Guide rail for the inner side of a food conveyor's discharge straight, lifted off by hand for washing. Distances run back from the discharge end of the frame side, heights from its top edge, widths from the belt's centre line.

- Side: 2.7 mm sheet, outer face at 175 mm. Tabs 70 mm wide and 25 mm high stand at 210, 595 and 995 mm.
- Inside it, 25 mm down: 20 mm cross bars at 210, 300, 595 and 995 mm, and an M8 nut at 1,071 mm. Another nut is at 90 mm, 16.6 mm down.
- Guard sheet: 156.6 to 159.3 mm out, from 15 to 285 mm, top at 4 mm. Packs must not touch it.
- Belt: edge at 152.4 mm, top at 13 mm.
- The bend's rail ends at 1,087 mm; leave 4 mm.
- Jammed packs push with 200 N.
- Fitted at 20 °C, run at 5 °C.
- 60 a year.

With no tools allowed, the rail hangs over the frame side like a saddle. A rebate rests on the sheet's top edge, and 3.2 mm pockets drop over the 2.7 mm tabs. The packs' push reaches the tabs through the 17 mm of plastic on the belt side.

The rail is 25.4 mm thick, with its face 2.2 mm outside the belt's edge. It stands 50 mm above the side and hangs 30 mm below, where notches open downward clear the bars and nuts. The notch at 995 mm is 21 mm wide and locates the rail on its bar. The other bars have 30 mm notches, because the rail shrinks by 785 mm x 0.18 mm/m K x 15 K = 2.1 mm between there and the last one.

A recess 6 mm deep takes the guard sheet, which then lies 2 mm behind the face, out of the packs' way. The discharge end runs 11 mm past the side and covers the sheet's end.

UHMW-PE slides well when wet. At 60 a year it is routed from plate.

The model, in CadQuery:

```python
"""Drive rail near."""

import math
import cadquery as cq

CURVE_LEAD = 105  # straight at each end of the curve section
DRIVE_LEN = 1095
HALF_W = 175  # centre line to the outer face of a side
DRIVE_END = CURVE_LEAD + DRIVE_LEN
HEAD_X = DRIVE_END - 90
MILLED_R = 3.5  # inside corners of the milled plastics
BELT_T = 13
BELT_PITCH = 25.4
TEETH = 18
PITCH_R = round(BELT_PITCH / 2 / math.sin(math.pi / TEETH), 1)
SHAFT_Z = BELT_T / 2 - PITCH_R
SHEET_T = 2.7
TAB_W, TAB_H, TAB_R = 70, 25, 4  # they hold the straight rails, at 105 MPa under a push of 200 N
SPACER_D = 20
SPACER_ZS = (-25, -60)
DRIVE_SPACERS = (205, 605, 990)
TRACK_LEAD = CURVE_LEAD + 8  # the bend's rail ends 8 past the joint of the frame sides
RAIL_W, RAIL_UP, RAIL_DOWN, RAIL_OUT, RAIL_OVERHANG = 25.4, 50, 30, 180, 11
RAIL_EDGE_R, RAIL_CORNER_R, RAIL_SLOT_W, RAIL_SLOT_R = 3, 5, 3.2, 40
CURVE_RAIL_LEAD = TRACK_LEAD
RAIL_GAP, RAIL_GROWTH = 4, 5  # room for 20 C warmer or colder; the rails are lifted off for washing
REBATE_DEPTH = RAIL_OUT - HALF_W + (SHEET_T + RAIL_SLOT_W) / 2
RAIL_SLOT_RUN, RAIL_SLOT_Z = TAB_W - 2 * TAB_R, TAB_H + 1 - RAIL_SLOT_R
LOCATING_NOTCH_W, SPACER_NOTCH_W, END_NOTCH_W, END_NOTCH_Z = SPACER_D + 1, SPACER_D + 2 * RAIL_GROWTH, 54, -RAIL_DOWN - 5
DRIVE_STAND_X = 900
NIP_R = 75
NIP_CORNER_R = 4
NIP_LEN, NIP_TOP = 195, 4  # they stand above the deck, and so guard with the rails off
NIP_RECESS, NIP_RECESS_PLAY = 6, 4  # in the straight rails, over the guards
TOP_BOLT = (0, 50)


def elevation(x=0, y=0):
    """The side view, for a piece whose origin is at station x; it extrudes toward -y."""
    return cq.Workplane("XZ", origin=(-x, y, 0))


def notches(start, points, width, length=60):
    """Round-topped notches about the points, open downward."""
    return (
        elevation(start)
        .pushPoints([(x, z - length / 2) for x, z in points])
        .slot2D(length + width, width, 90)
        .extrude(-RAIL_W)
    )


def nip_recess(start):
    """The recess over the head's nip guard: a round nose about the shaft's axis, open downward."""
    nose_r = NIP_R + NIP_RECESS_PLAY
    top = NIP_TOP + NIP_RECESS_PLAY - SHAFT_Z
    back = -NIP_LEN - NIP_RECESS_PLAY
    return (
        elevation(start, RAIL_W)
        .center(HEAD_X, SHAFT_Z)
        .moveTo(nose_r, 0)
        .threePointArc(
            (nose_r * math.cos(math.pi / 4), nose_r * math.sin(math.pi / 4)),
            (math.sqrt(nose_r**2 - top**2), top),
        )
        .lineTo(back, top)
        .lineTo(back, 0)
        .close()
        .extrude(NIP_RECESS)
        .edges("|Y").edges(">Z")
        .fillet(NIP_CORNER_R + NIP_RECESS_PLAY)
    )


def drive_rail():
    """A near rail; its origin is on its outer face at deck height (the side's top edge), at the end that the belt passes first.

    Stations count with the belt, and the side's discharge end is at 1200: the brief's 995 mm is station 205."""
    start = CURVE_RAIL_LEAD + RAIL_GAP
    length = DRIVE_END + RAIL_OVERHANG - start
    rail = (
        elevation(start)
        .center(start + length / 2, (RAIL_UP - RAIL_DOWN) / 2)
        .rect(length, RAIL_UP + RAIL_DOWN)
        .extrude(-RAIL_W)
        .edges("|Y").fillet(RAIL_CORNER_R)
        .faces("|Y").edges().fillet(RAIL_EDGE_R)
    )

    # the rebate that sits on the side's top edge
    rebate = (
        elevation(start)
        .center(start, -RAIL_DOWN)
        .rect(2 * (length - RAIL_OVERHANG + RAIL_GROWTH), 2 * RAIL_DOWN)
        .extrude(-REBATE_DEPTH)
        .edges("|Y").fillet(MILLED_R)
    )

    # sawn pockets for the tabs
    pockets = (
        elevation(start, REBATE_DEPTH)
        .pushPoints([(x, RAIL_SLOT_Z) for x in DRIVE_SPACERS])
        .slot2D(RAIL_SLOT_RUN + 2 * RAIL_SLOT_R, 2 * RAIL_SLOT_R)
        .extrude(RAIL_SLOT_W)
    )

    # notches over the spacers and nuts
    spacers = [(x, SPACER_ZS[0]) for x in (*DRIVE_SPACERS[1:], DRIVE_STAND_X)]
    top_bolt = (HEAD_X + TOP_BOLT[0], SHAFT_Z + TOP_BOLT[1])

    return (
        rail.cut(rebate)
        .cut(pockets)
        .cut(notches(start, [*spacers, top_bolt], SPACER_NOTCH_W))
        .cut(notches(start, [(DRIVE_SPACERS[0], SPACER_ZS[0])], LOCATING_NOTCH_W))
        .cut(notches(start, [(start, END_NOTCH_Z)], END_NOTCH_W))
        .cut(nip_recess(start))
    )


result = drive_rail()
```
